Please design the housing that joins a wheel axle to its gearmotor, two per mower, 10,000 a year.

Distances run outward along the axle from the gearmotor's mounting face, in mm. The gearmotor is 42 across, with a 25 mm pilot 2 high and four M4 holes on a 35 mm circle. Its 8 mm shaft carries torque only and must bear no wheel load. A steel plate lies from 8 to 12, with a 27.9 hole on the axle line and four clearance holes in line with the M4 holes. The 15 mm axle runs in two 6802 bearings (15 × 24 × 5). A pulley flange begins at 25.5; the pulley's nose, 17.6 across, reaches in to 23.6. The hole in the chassis round the gearmotor is 45 across.

At worst the wheel pushes with 98 N at 69.5, and the belt pulls with 210 N at 32, square to it.

If the axle and gearmotor sit out of line, the motor's shaft becomes a third bearing. So one bore has to hold both. I turn the block from 6061-T6 bar and cut the pilot's seat (25.03 mm) and the bearings' seat (24.02 mm) in one chucking. A casting would need the same cuts.

The bearings sit as far apart as the length allows, 16.2 mm between centres. The outer one takes 98 × 64.7 / 16.2 = 391 N from the wheel and 210 × 27.2 / 16.2 = 353 N from the belt, together 527 N. That is within a 6802's static rating.

A 1.2 mm lip at the outer end and the gearmotor's pilot shut the bearings in, so no clips are needed. The flange is 8 mm thick and fills the space between gearmotor and plate; the gearmotor's own screws clamp all three. The 27.5 mm nose passes through the plate and ends at 24.7 mm, clear of the pulley.

The part in OpenSCAD (millimetres):

```openscad
// Drive block. Origin on the gearmotor's face, z outward. One bore centres the gearmotor and carries both bearings, which are shut in between its lip and the gearmotor's pilot.

$fn = 96;
eps = 0.01;

PLATE_Y = 108;
GEAR_D = 42;
GEAR_PILOT = 25;
GEAR_BOLTS = 35;
GEAR_Y = 100;
PILOT_H = 2;
DRIVE_BEARING_W = 5;
DRIVE_SEAT_D = 24.02;
BEARING_FLOAT = 0.3;
DRIVE_BEARINGS_Y = [GEAR_Y + PILOT_H + BEARING_FLOAT, 118.5];
NOSE_D = 27.5;
LIP_D = 21.5;
LIP_T = 1.2;

DRIVE_FLANGE = PLATE_Y - GEAR_Y;
DRIVE_SEAT_DEPTH = DRIVE_BEARINGS_Y[1] + DRIVE_BEARING_W - GEAR_Y;
PILOT_SEAT_D = GEAR_PILOT + 0.03;
DRIVE_BLOCK_LENGTH = DRIVE_SEAT_DEPTH + LIP_T;
DRIVE_BLOCK_BORE = [
    [PILOT_SEAT_D + 0.6, 0],
    [PILOT_SEAT_D, 0.3],
    [PILOT_SEAT_D, PILOT_H + 0.1],
    [DRIVE_SEAT_D, PILOT_H + 0.6],
    [DRIVE_SEAT_D, DRIVE_SEAT_DEPTH],
    [LIP_D, DRIVE_SEAT_DEPTH]
]; // diameter, depth

nose = NOSE_D / 2;
end = DRIVE_BLOCK_LENGTH;

module on_circle(diameter, first = 45) {
    for (a = [first : 90 : 359])
        rotate([0, 0, a]) translate([diameter / 2, 0, 0]) children();
}

difference() {
    rotate_extrude()
        polygon(concat(
            [for (b = DRIVE_BLOCK_BORE) [b[0] / 2, b[1]]],
            [
                [LIP_D / 2, end],
                [nose - 0.5, end],
                [nose, end - 0.5],
                [nose, DRIVE_FLANGE],
                [GEAR_D / 2, DRIVE_FLANGE],
                [GEAR_D / 2, 0]
            ]
        ));
    on_circle(GEAR_BOLTS)
        translate([0, 0, -eps]) cylinder(r = 2.25, h = DRIVE_FLANGE + 2 * eps);
}
```
